Middle shell of a micro servo: it carries the drive and separates gears from electrics. X runs from the output axis, Z from the lower seam; mm.
- Outline 23 x 12.2, X -16.9 to 6.1; upper seam at Z 9.8. The cover's lip enters 0.6 from below; the top shell has a recess of radius 5.6 round the output.
- Motor, from below: diameter 10, flats 8 apart, nose 4.0 x 0.8; axis X -10.6, front face Z 7.8.
- Angle sensor, from below: body 9.2 x 3.5, bush 2.8 x 2.2, key toward the motor, 1.4 wide, 0.6 out, 2.0 up from the rear face; axis X 0, front face Z 7.8. It must not turn.
- Gear pin 1.0 at X -6, lower end Z 8.1. Gear on it: radius 3.9, underside Z 9.05.
- Gear on X 0: radius 4.89, underside Z 10.2; it passes on any push on the horn.
- Circuit board: 9.8 wide, X -6.4 to 4.9, the latter end round about the output axis; upper face Z 2.5.
- Lead: three 1.1 cores, pitch 1.15, out at X 6.1, undersides Z 0.6.
- 1 mm screws pass at (-15.6, 0) and (4.65, ±4.45).
- 200,000 a year.

The places of motor, sensor and gear pin should come from one piece, so I put a deck 1.1 mm thick into this shell and mould it whole in ABS. A single core, drawn through the lower seam, forms both pockets and the bores that centre the units: 4.02 mm for the motor's nose and 2.82 for the sensor's bush.

The sensor's seat narrows to 9.1 mm at the deck and so grips the 9.2 mm body; a keyway stops it turning. The motor has 0.05 mm a side.

On top, the pin stands in a blind seat 0.9 mm deep. A 2.4 mm boss carries the gear on the pin. A 4.8 mm ring, 1.25 high, takes the push from the other gear, and is cut back 0.25 mm clear of its neighbour's teeth.

The board rests on a ledge in its own pocket. A notch 3.45 mm wide lets the lead out, and 1.15 mm holes pass the screws. The upper lip has small crush ribs, so that the top shell stays centred until it is screwed down.

The part in CadQuery (millimetres):

```python
"""Middle case. Z runs from the floor of the closed case, 6.1 below the lower seam."""

from math import cos, radians, sin, tan
import cadquery as cq

CASE_LENGTH = 23.0
CASE_WIDTH = 12.2
CORNER_R = 0.8
SEAM_BREAK = 0.1
WALL = 1.1
GEAR_WALL = 1.0  # beside the wheels and over them
DRAFT = 0.6
LEAD_END_X = CASE_WIDTH / 2
MOTOR_END_X = LEAD_END_X - CASE_LENGTH
CASE_X = LEAD_END_X - CASE_LENGTH / 2
LOWER_SEAM_Z = 6.1
UPPER_SEAM_Z = 15.9
INSIDE_R = 0.3
LEAD_IN = 0.2  # chamfer at seats and spigots
SLOT_PLAY = 0.1  # at keys and over ends that bear on nothing
LIP_PLAY = 0.05  # a side
LAP_SKIN = 0.5  # outer half of a seam's lap
LIP_HEIGHT = 0.6
LAP_Z = LOWER_SEAM_Z + LIP_HEIGHT
CRUSH = 0.04  # by which a crush rib stands into what it holds
LIP_RIB_R = 0.25  # crush ribs on both lips: they centre the shells and hold them until the screws are in
LIP_RIB_X = -13.0  # along the sides
LIP_RIB_Y = 3.2  # at the motor's end
LIP_RIB_ANGLES = (27, 75)  # round the output
LIP_WALL = 1.0  # of the lip on the gear deck
DECK_Z = UPPER_SEAM_Z - 0.9  # the gear deck, sunk inside its lip
DECK_UNDER_Z = DECK_Z - WALL
SCREW_INSET = 1.3
TOP_SCREW = (MOTOR_END_X + SCREW_INSET, 0)
BOTTOM_SCREWS = [(4.65, side * 4.45) for side in (1, -1)]
CASE_SCREW_HOLE_D = 1.15
SCREW_BOSS_WIDTH = 3.0
MOTOR_RIBS_WIDTH = 3.8  # over both ribs beside the upper screw


class Stage:
    def __init__(self, module, pinion, wheel, shift, face):
        self.module = module
        self.pinion = pinion
        self.wheel = wheel
        self.shift = shift
        self.face = face

    @property
    def centres(self):
        return self.module * (self.pinion + self.wheel) / 2

    @property
    def wheel_tip_r(self):
        return self.module * (self.wheel / 2 + 1 - self.shift)


STAGES = (
    Stage(0.2, 8, 38, 0.5, 0.8),
    Stage(0.25, 10, 38, 0.45, 1.0),
    Stage(0.3, 9, 31, 0.45, 1.9),
    Stage(0.4, 7, 23, 0.35, 3.6),
)
PIN_X = -STAGES[3].centres
MOTOR_X = PIN_X - STAGES[0].centres
WHEEL_GAP = 0.35  # between one wheel and the next above it; 0.15 is left when both use their end play
END_PLAY = 0.05  # at each thrust face, 0.15 a stack
BORE_BREAK = 0.1
PIN_BOSS_HEIGHT = 0.1
GEAR_1_Z = DECK_Z + PIN_BOSS_HEIGHT + END_PLAY
GEAR_2_Z = GEAR_1_Z + STAGES[0].face + WHEEL_GAP
PIN_D = 1.0
PIN_Z = DECK_Z - 0.8  # the pin is trapped between blind seats in the deck and the top case, both size for size
PIN_BOSS_D = 2.4
THRUST_RING_D = 4.8  # on the deck, under gear 2: takes a push on the horn after 0.1 of travel
THRUST_RING_RELIEF = 0.25  # beside gear 1's tips
MOTOR_D = 10.0
MOTOR_FLATS = 8.0
MOTOR_LENGTH = 12.0
MOTOR_NOSE = (4.0, 0.8)  # diameter, height
MOTOR_PLAY = 0.05  # a side, in its pocket
PILOT_PLAY = 0.02  # on the diameter: bores that centre the motor's nose and the potentiometer's bush
MOTOR_Z = DECK_UNDER_Z
PARTITION_X = MOTOR_X + MOTOR_FLATS / 2 + MOTOR_PLAY + WALL
POT_D = 9.2
POT_HEIGHT = 3.5
POT_BUSH_D = 2.8
POT_SEAT_GRIP = 0.1  # at the deck
POT_KEY = (0.6, 1.4, 2.0)  # stands out, wide, high
POT_Z = DECK_UNDER_Z - POT_HEIGHT
WIRE_BAY_LENGTH = 4.3
CORING = (-4.65, 4.15, 1.4)  # x, y, diameter
BOARD_Z = LOWER_SEAM_Z + 2.5  # the face toward the potentiometer, on the ledge of its pocket in the middle case
BOARD_END_X = -6.4
BOARD_LEAD_IN = 0.3  # at the pocket's mouth
LEAD_D = 1.1  # 28 AWG
LEAD_PITCH = 1.15
NOTCH_WIDTH = 3 * LEAD_PITCH
BASE = (True, True, False)


def level(z):
    return cq.Workplane("XY", origin=(0, 0, z))


def polar(radius, angle):
    return radius * cos(radians(angle)), radius * sin(radians(angle))


def lead_in(x, y, z, d, size=LEAD_IN, down=False):
    """The cone that chamfers a bore's mouth at z; the bore runs up from there, or down."""
    way = -1 if down else 1
    return cq.Solid.makeCone(d / 2 + size, d / 2 - size, 2 * size, cq.Vector(x, y, z), cq.Vector(0, 0, way))


def hanging(outline, z, depth):
    """The outline at z, drawn downward with draft."""
    return outline.extrude(depth, taper=DRAFT).mirror("XY", (0, 0, z))


def rounded(x, length, width, radius):
    return cq.Sketch().push([(x, 0)]).rect(length, width).reset().vertices().fillet(radius).reset()


def room_outline(z, inset):
    """The case's inside, round about the output so that the corners there take the screws."""
    half, end, r = CASE_WIDTH / 2 - inset, MOTOR_END_X + inset, CORNER_R / 2
    return (
        level(z)
        .moveTo(0, -half)
        .threePointArc((half, 0), (0, half))
        .lineTo(end + r, half)
        .tangentArcPoint((-r, -r))
        .lineTo(end, r - half)
        .tangentArcPoint((r, -r))
        .close()
    )


def lip(z, skin):
    """The inner part of a seam's lap, with its crush ribs: skin inside the outline, and a spigot about the output. Solid until the shell's room is cut."""
    inset, radius = skin - CRUSH + LIP_RIB_R, CASE_WIDTH / 2 - LAP_SKIN
    spots = [(LIP_RIB_X, CASE_WIDTH / 2 - inset), (MOTOR_END_X + inset, LIP_RIB_Y), *(polar(radius + CRUSH - LIP_RIB_R, a) for a in LIP_RIB_ANGLES)]
    ribs = (
        level(z)
        .pushPoints([(x, side * y) for x, y in spots for side in (1, -1)])
        .circle(LIP_RIB_R)
        .extrude(LIP_HEIGHT - BORE_BREAK)
        .faces(">Z")
        .edges()
        .chamfer(BORE_BREAK)
    )
    return (
        room_outline(z, skin + LIP_PLAY)
        .extrude(LIP_HEIGHT)
        .union(level(z).circle(radius - LIP_PLAY).extrude(LIP_HEIGHT))
        .faces(">Z")
        .edges()
        .chamfer(BORE_BREAK)
        .union(ribs)
    )


def motor_relief(mouth, end):
    """Room for the motor's round sides, from the mouth at the lower seam to one of its ends."""
    snug = MOTOR_D / 2 + MOTOR_PLAY
    cone = cq.Solid.makeCone(
        snug + abs(end - mouth) * tan(radians(DRAFT)), snug, abs(end - mouth), cq.Vector(MOTOR_X, 0, mouth), cq.Vector(0, 0, end - mouth)
    )
    return level(mouth).center(MOTOR_X, 0).box(MOTOR_FLATS / 2, CASE_WIDTH, 2 * MOTOR_LENGTH).intersect(cq.Workplane(obj=cone))


def board_pocket():
    """Locates the board, which lies on the partition and on the rim of the potentiometer's seat."""
    return (
        room_outline(LAP_Z, WALL)
        .extrude(BOARD_Z - LAP_Z, taper=DRAFT)
        .union(room_outline(LAP_Z, WALL - BOARD_LEAD_IN).extrude(BOARD_LEAD_IN + SLOT_PLAY, taper=45))
        .intersect(level(LAP_Z).center(BOARD_END_X - WALL, 0).box(CASE_LENGTH, CASE_WIDTH, CASE_WIDTH, centered=(False, True, True)))
    )


def middle_room():
    """The pockets under the gear deck."""
    depth = DECK_UNDER_Z - LAP_Z
    flare = depth * tan(radians(DRAFT))
    half_gap = MOTOR_FLATS / 2 + MOTOR_PLAY + flare
    near, far = MOTOR_X + half_gap, MOTOR_END_X + WALL
    # motor pocket; two ribs beside the screw bear on the motor's flat
    pocket = (
        rounded((near + far) / 2, near - far, CASE_WIDTH - 2 * WALL, CORNER_R / 2)
        .push([(MOTOR_X - half_gap - WALL, 0)])
        .rect(2 * WALL, MOTOR_RIBS_WIDTH, mode="s")
        .reset()
    )
    room = level(LAP_Z).placeSketch(pocket).extrude(depth, taper=DRAFT).faces(">Z").edges().fillet(INSIDE_R)
    room = room.union(motor_relief(LAP_Z, MOTOR_Z))
    slot_d = CASE_SCREW_HOLE_D + 2 * flare
    room = room.union(level(LAP_Z).center(TOP_SCREW[0] + WALL, 0).slot2D(2 * WALL + slot_d, slot_d).extrude(MOTOR_Z - LAP_Z, taper=DRAFT))
    # potentiometer's seat, its keyway and the bay that leads to it
    seat_r = (POT_D - POT_SEAT_GRIP) / 2
    room = room.union(cq.Workplane(obj=cq.Solid.makeCone(seat_r + flare, seat_r, depth, cq.Vector(0, 0, LAP_Z))))
    bay = rounded(PARTITION_X + WIRE_BAY_LENGTH / 2, WIRE_BAY_LENGTH, CASE_WIDTH - 2 * WALL, CORNER_R / 2)
    room = room.union(level(LAP_Z).placeSketch(bay).extrude(POT_Z - LAP_Z, taper=DRAFT))
    room = room.union(
        level(POT_Z)
        .center(-POT_D / 2, 0)
        .box(2 * (POT_KEY[0] + SLOT_PLAY), POT_KEY[1] + SLOT_PLAY, POT_KEY[2] + 2 * SLOT_PLAY, centered=BASE)
    )
    room = room.union(
        level(POT_Z)
        .pushPoints([(CORING[0], CORING[1]), (CORING[0], -CORING[1])])
        .circle(CORING[2] / 2)
        .extrude(POT_HEIGHT, taper=DRAFT)
    )
    room = room.union(board_pocket())
    # rebate for the cover's lip
    return room.union(room_outline(LOWER_SEAM_Z, LAP_SKIN).extrude(LAP_Z - LOWER_SEAM_Z))


land, top = (SCREW_BOSS_WIDTH, SCREW_BOSS_WIDTH + 2 * LEAD_IN), UPPER_SEAM_Z + LIP_HEIGHT
# over the gear deck, round gear 2's wheel, and clear of the upper screw's land
well = (
    hanging(room_outline(top, GEAR_WALL + LIP_PLAY + LIP_WALL), top, top - DECK_Z)
    .cut(level(DECK_Z).center(*TOP_SCREW).box(*land, top - DECK_Z, centered=BASE))
    .union(level(UPPER_SEAM_Z).center(*TOP_SCREW).box(*(size + 2 * SLOT_PLAY for size in land), LIP_HEIGHT, centered=BASE))
    .union(level(UPPER_SEAM_Z).circle(CASE_WIDTH / 2 - GEAR_WALL).extrude(LIP_HEIGHT))
)
case = (
    level(LOWER_SEAM_Z)
    .placeSketch(rounded(CASE_X, CASE_LENGTH, CASE_WIDTH, CORNER_R))
    .extrude(UPPER_SEAM_Z - LOWER_SEAM_Z, taper=DRAFT)
    .faces(">Z")
    .edges()
    .chamfer(SEAM_BREAK)
    .union(lip(UPPER_SEAM_Z, GEAR_WALL))
    .cut(well)
    .cut(middle_room())
)
# thrust ring under gear 2, cut back beside gear 1
ring_height = GEAR_2_Z - END_PLAY - DECK_Z
case = case.union(
    level(DECK_Z)
    .circle(THRUST_RING_D / 2)
    .extrude(ring_height)
    .cut(level(DECK_Z).center(PIN_X, 0).circle(STAGES[0].wheel_tip_r + THRUST_RING_RELIEF).extrude(ring_height))
)
# thrust face of gear 1 and seat of the gear pin
case = (
    case.union(level(DECK_Z).center(PIN_X, 0).circle(PIN_BOSS_D / 2).extrude(PIN_BOSS_HEIGHT))
    .cut(level(PIN_Z).center(PIN_X, 0).circle(PIN_D / 2).extrude(GEAR_1_Z - PIN_Z))
    .cut(cq.Workplane(obj=lead_in(PIN_X, 0, DECK_Z + PIN_BOSS_HEIGHT, PIN_D, BORE_BREAK, down=True)))
)
# bores that centre the motor's nose and the potentiometer's bush
for x, d in ((MOTOR_X, MOTOR_NOSE[0]), (0, POT_BUSH_D)):
    case = case.cut(level(DECK_UNDER_Z).center(x, 0).circle((d + PILOT_PLAY) / 2).extrude(GEAR_2_Z - DECK_UNDER_Z))
    case = case.cut(cq.Workplane(obj=lead_in(x, 0, DECK_UNDER_Z, d + PILOT_PLAY)))
case = case.cut(
    level(LOWER_SEAM_Z)
    .pushPoints([TOP_SCREW, *BOTTOM_SCREWS])
    .circle(CASE_SCREW_HOLE_D / 2)
    .extrude(UPPER_SEAM_Z - LOWER_SEAM_Z)
)
# notch for the lead
case = case.cut(
    level(LOWER_SEAM_Z).center(LEAD_END_X - WALL, 0).box(3 * WALL, NOTCH_WIDTH, LAP_Z + LEAD_D - LOWER_SEAM_Z, centered=BASE)
)

result = case
```
